Two upright posts carry the handlebar of a 195 kg walk-behind cart. Please design the post; left and right are the same.

Take the middle of its foot as datum. The foot stands on two frame tubes that lie side by side across the cart, 40 mm wide together. The handlebar is a 22 mm tube running across the cart. Its axis lies 588 mm above the datum and 81 mm behind it. A flat, upright panel is fixed to the front of both posts, from 211 to 366 mm above the datum. The post's upper end is closed by a push-in plug that reaches 12 mm deep.

The operator pushes forward with 300 N, shared by both posts. The cart stands out in the rain. 300 a year.

A straight post leaning back 81 mm would tilt the panel, so I keep the lower part upright and bend only the top. It is box tube, 40 deep and 30 wide with a 2 mm wall, in S235. The 40 mm depth covers both frame tubes, so the foot can be welded to each.

The tube runs straight for 363 mm, practically to the panel's top edge. It then bends back 22° on a centre-line radius of 120, three times its depth, and goes on straight for 230 mm.

The bar passes through a 22.2 mm hole, 194 mm beyond the bend, and is welded in. The tube ends 36 mm past the bar's axis, which leaves room for the plug.

At the foot, 150 N on a lever of 588 mm makes 88 N m, or 31 MPa.

CAD program (OpenSCAD, mm):

```openscad
// Handle post.

$fn = 96;
eps = 0.01;

TUBE_WALL = 2;
WELD_PLAY = 0.2;  // round a tube or bar that is welded into a hole
HANDLE_W = 40;
HANDLE_H = 30;
HANDLE_RISE = 363;
HANDLE_BEND = 22;
HANDLE_R = 120;
HANDLE_TOP = 230;
BAR_ALONG = 194;
KNEE = [-HANDLE_R * (1 - cos(HANDLE_BEND)), 0, HANDLE_RISE + HANDLE_R * sin(HANDLE_BEND)];
BAR_D = 22;

module rounded_rectangle(w, h, r) {
    offset(r = r, $fn = 48)
        square([w - 2 * r, h - 2 * r], center = true);
}

module box_section(w, h, wall) {
    difference() {
        rounded_rectangle(w, h, 1.5 * wall);
        rounded_rectangle(w - 2 * wall, h - 2 * wall, 0.5 * wall);
    }
}

module handle_section() {
    box_section(HANDLE_W, HANDLE_H, TUBE_WALL);
}

// Places children at the knee, with z along the leaning top of the post.
module at_knee() {
    translate(KNEE)
        rotate([0, -HANDLE_BEND, 0])
            children();
}

difference() {
    union() {
        // upright, run slightly into the bend
        linear_extrude(HANDLE_RISE + eps)
            handle_section();

        // bend
        translate([-HANDLE_R, 0, HANDLE_RISE])
            rotate([90, 0, 0])
                rotate_extrude(angle = HANDLE_BEND, $fn = 360)
                    translate([HANDLE_R, 0])
                        handle_section();

        // leaning top, started slightly inside the bend
        at_knee()
            translate([0, 0, -eps])
                linear_extrude(HANDLE_TOP + eps)
                    handle_section();
    }

    // hole for the bar
    at_knee()
        translate([0, 0, BAR_ALONG])
            rotate([90, 0, 0])
                cylinder(d = BAR_D + WELD_PLAY, h = 2 * HANDLE_H, center = true);
}
```
